A depth camera looks out of a robot's front through this panel, which fills an opening in the body's shell. Datum: floor, robot's centre, front -y.

- Opening: 81 wide, from z 562.5 up over the rounded shoulder to a round roof opening of 158 radius. The shell is 3 thick; its face lies at y -241 at the lower edge and -234.4 at z 672. The panel continues its surface.
- Camera: front face centred at (0, -228.5, 629), 22 wide and 72 tall with round ends, tilted 6° down. Its view must stay free.
- Behind: a bracket with 3.4 holes at x ±26, at z 573 (face y -222) and z 700 (face y -213).
- No screws visible; wiping liquid must not run in at the edges.
- 500 a year.

Hidden screws, a collar round the camera and a sealing edge all belong on the back of a curved face. Forming can't give those, so I mould the panel in ABS, 3 mm thick, drawn toward the front.

The face is 80 mm wide, with 0.5 mm to the shell on each side. A flange 2.5 mm thick reaches 6.5 mm beyond it, 2.2 mm behind the shell. A bare lap doesn't keep liquid out, even with only 0.2 mm of play: at the lower edge it hangs behind the shell's rim, so what runs down the face would drain through the 0.2 mm into the body. The 2.2 mm are room for a seal: the flange carries a 3 x 3 mm closed-cell sponge tape along both sides and the lower edge, which the shell squeezes by 27%.

The window is a 20 x 70 mm slot at the camera's face, so it hides the edge of the 22 x 72 mm nose. It follows the 6° tilt and flares 17° on every side, to keep its walls out of the view. Its collar runs back to the camera.

Four bosses, 6 mm thick at their ends, reach the bracket's two levels. They have 1° of draft and pilot holes for 2.9 mm tapping screws from behind. The panel's sides have 0.6°.

CAD program (build123d, mm):

```python
"""Camera panel."""

import functools
import math
from itertools import pairwise
from build123d import *

FLANK_R, CORNER_R = 550, 190
BODY = (237, 252)
WALL = 3  # all covers
BOSS_D, BOSS_PILOT = 6, 2.3  # for 2.9 tapping screws
HEM_Z, WAIST, SHOULDER, TOP = 224, (14.5, 672, 600), (33.5, 752, 32), (100, 772)
SEAM_SHIFT = 16  # each shell is cut this far short of its widest line, for draft
RIDGE_Z, TOP_DRAFT = 762, 1.5  # the top falls from the seam to front and back
SHELL_SEAM = 2.2
PANEL_W = 80
PANEL_Z = 563
PANEL_DRAFT, PANEL_LAP, LAP_PLAY, LAP_T = 0.6, 6.5, 2.2, 2.5  # the panel's flange lies under the shell's edge, which squeezes a 3 x 3 sponge tape on it
CAMERA_Z, CAMERA_Y, CAMERA_TILT, WINDOW, WINDOW_FLARE, WINDOW_BLEND = 629, -228.5, 6, (20, 70), 17, 1
PANEL_BOSS_X, PANEL_BOSSES = 26, ((-222, 573), (-213, 700))
COWL_OPENING_R = 158
ROOF_Z = 738
UP = Vector(0, 0, 1)
FORE = Vector(0, -1, 0)
SIDES = (-1, 1)


def tan(degrees):
    return math.tan(math.radians(degrees))


def facing(point, way):
    """The place at point whose z looks along way."""
    way = Vector(way).normalized()
    return Location(Plane(point, x_dir=(1, 0, 0) if abs(way.X) < 1e-9 else UP.cross(way), z_dir=way))


def oval_centres(size):
    """Centres of the side flank, the corner and the end flank in the oval's +x, +y quarter."""
    side, end = Vector(size[0] - FLANK_R, 0), Vector(0, size[1] - FLANK_R)
    way = (side - end).normalized()
    return side, (side + end) / 2 + Vector(way.Y, -way.X) * math.sqrt((FLANK_R - CORNER_R) ** 2 - (side - end).length ** 2 / 4), end


def oval(size, inset=0):
    side, corner, end = oval_centres(size)
    p, q = (c + (corner - c).normalized() * (FLANK_R - inset) for c in (side, end))
    points = [(p.X, -p.Y), (p.X, p.Y), (q.X, q.Y), (-q.X, q.Y), (-p.X, p.Y), (-p.X, -p.Y), (-q.X, -q.Y), (q.X, -q.Y)]
    with BuildLine() as line:
        for k, start in enumerate(points):
            RadiusArc(start, points[(k + 1) % 8], inset - (CORNER_R if k % 2 else FLANK_R))
    return line.wire()


def section(rows):
    """A closed outline through rows of (x, y) or (x, y, corner radius)."""
    with BuildSketch() as sketch:
        corners = [row[:2] for row in rows]
        Polygon(*corners[:: 1 if sum(a[0] * b[1] - b[0] * a[1] for a, b in pairwise(corners + corners[:1])) > 0 else -1], align=None)
        for x, y, radius in (row for row in rows if len(row) > 2):
            fillet(sketch.vertices().sort_by_distance((x, y, 0))[0], radius)
    return sketch.sketch


def beside(rows, wall):
    """The line that runs one wall to the right of rows."""
    ways = [(Vector(b[:2]) - Vector(a[:2])).normalized() for a, b in pairwise(rows)]
    out = []
    for row, a, b in zip(rows, ways[:1] + ways, ways + ways[-1:]):
        p = Vector(row[:2]) + Vector(a.Y + b.Y, -a.X - b.X) * (wall / (1 + a.dot(b)))
        out.append((p.X, p.Y, *(r + math.copysign(1, a.cross(b).Z) * wall for r in row[2:])))
    return out


def swept(outline, sketch):
    """A section (inset, height) carried round a plan."""
    path = outline()
    start, inward = path @ 0, UP.cross(path % 0)
    inward *= -math.copysign(1, inward.dot(start))
    with BuildPart() as band:
        with BuildSketch(Plane(start, x_dir=inward, z_dir=inward.cross(UP))):
            add(sketch)
        sweep(path=path, is_frenet=True)
    return band.part


def filled(outline, rows):
    """The solid inside a section that is carried round a plan; the section's last row is its innermost."""
    core, low, high = rows[-1][0], rows[0][1], rows[-1][1]
    with BuildPart() as solid:
        add(swept(outline, section(rows if rows[0][0] == core else [(core, low), *rows])))
        with BuildSketch(Plane.XY.offset(low)):
            make_face(outline(core).edges())
        extrude(amount=high - low, dir=UP)
    return solid.part


def prism(rows, low, high, plane=Plane.XY):
    with BuildPart() as solid:
        with BuildSketch(plane.offset(low)):
            add(section(rows))
        extrude(amount=high - low, dir=plane.z_dir)
    return solid.part


def turned(rows):
    """A solid of revolution about z through rows of (radius, z)."""
    with BuildPart() as solid:
        with BuildSketch(Plane.XZ):
            add(section(rows))
        revolve(axis=Axis.Z)
    return solid.part


def mirrored(rows):
    """A whole outline from its +x half."""
    return rows + [(-row[0], *row[1:]) for row in reversed(rows)]


def bores(points, d, low, high, plane=Plane.XY):
    """Cylinders to take away: holes of d at points of a plane, from low to high along its normal."""
    with BuildPart() as holes:
        with BuildSketch(plane.offset(low)):
            with Locations(*points):
                Circle(d / 2)
        extrude(amount=high - low)
    return holes.part


def boss(length):
    """A drafted screw boss that ends on z = 0 and runs along +z into its wall."""
    return turned([(0, 0), (BOSS_D / 2, 0), (BOSS_D / 2 + length * tan(1), length), (0, length)])


def pilot(depth):
    return turned([(0, -1), (BOSS_PILOT / 2 + 0.08, -1), (BOSS_PILOT / 2 - 0.08, depth), (0, depth)])


BODY_LEAN = math.degrees(math.atan(WAIST[0] / (WAIST[1] - HEM_Z)))
PANEL_FRONT = BODY[1] - 8


@functools.cache
def front_skin(wall=0, foot=HEM_Z, past=-SHELL_SEAM / 2):
    """The front half of the body as a solid: its outside (0) or its room (one wall), up to past behind the seam."""
    plan = functools.partial(oval, (BODY[0], BODY[1] + SEAM_SHIFT))
    roof = [(y, RIDGE_Z - wall + y * tan(TOP_DRAFT)) for y in (-300, past)]
    with BuildPart() as skin:
        with Locations((0, SEAM_SHIFT)):
            add(filled(plan, beside([((foot - HEM_Z) * tan(BODY_LEAN), foot), WAIST, SHOULDER, TOP], wall)))
        add(prism([*roof, (past, 100), (-300, 100)], -300, 300, Plane.YZ), mode=Mode.INTERSECT)
    return skin.part


def panel_outline(grow, draft=PANEL_DRAFT):
    """The camera panel's outline, drawn back from the front; it widens by the draft."""
    x = PANEL_W / 2 + grow
    with BuildPart() as outline:
        with BuildSketch(Plane.XZ.offset(PANEL_FRONT)):
            add(section(mirrored([(x, PANEL_Z - grow, 1.1 + abs(grow)), (x, 800, 2)])))
        extrude(amount=-100, taper=-draft)
    return outline.part


CAMERA_PLACE = facing((0, CAMERA_Y, CAMERA_Z), (0, -1, -tan(CAMERA_TILT)))
PANEL_SCREWS = [facing((s * PANEL_BOSS_X, y, z), FORE) for y, z in PANEL_BOSSES for s in SIDES]


def camera_window(grow):
    with BuildPart() as window:
        for depth in (0, 25):
            with BuildSketch(Plane(CAMERA_PLACE).offset(depth)):
                flare = 2 * (grow + depth * tan(WINDOW_FLARE))
                SlotOverall(WINDOW[1] + flare, WINDOW[0] + flare, rotation=90)
        loft(ruled=True)
    return window.part


@functools.cache
def camera_panel_body():
    """The panel and its flange as a solid."""
    with BuildPart() as face:
        add(panel_outline(0))
        add(front_skin(), mode=Mode.INTERSECT)
    with BuildPart() as body:
        add(panel_outline(PANEL_LAP, -PANEL_DRAFT))
        add(front_skin(WALL + LAP_PLAY), mode=Mode.INTERSECT)
        add(face.part)
        add(camera_window(0), mode=Mode.SUBTRACT)
        fillet(body.edges(Select.NEW), WINDOW_BLEND)
    return body.part


with BuildPart() as room:
    add(panel_outline(-WALL))
    add(front_skin(WALL, HEM_Z - 40, 6), mode=Mode.INTERSECT)
    add(front_skin(WALL + LAP_PLAY + LAP_T))
    add(camera_window(WALL - 0.6), mode=Mode.SUBTRACT)
    with Locations(*PANEL_SCREWS):
        add(boss(26), mode=Mode.SUBTRACT)
with BuildPart() as panel:
    add(camera_panel_body())
    add(room.part, mode=Mode.SUBTRACT)
    add(bores([(0, 0)], 2 * COWL_OPENING_R, ROOF_Z, 800), mode=Mode.SUBTRACT)
    with Locations(*PANEL_SCREWS):
        add(pilot(13), mode=Mode.SUBTRACT)

result = panel.part
```
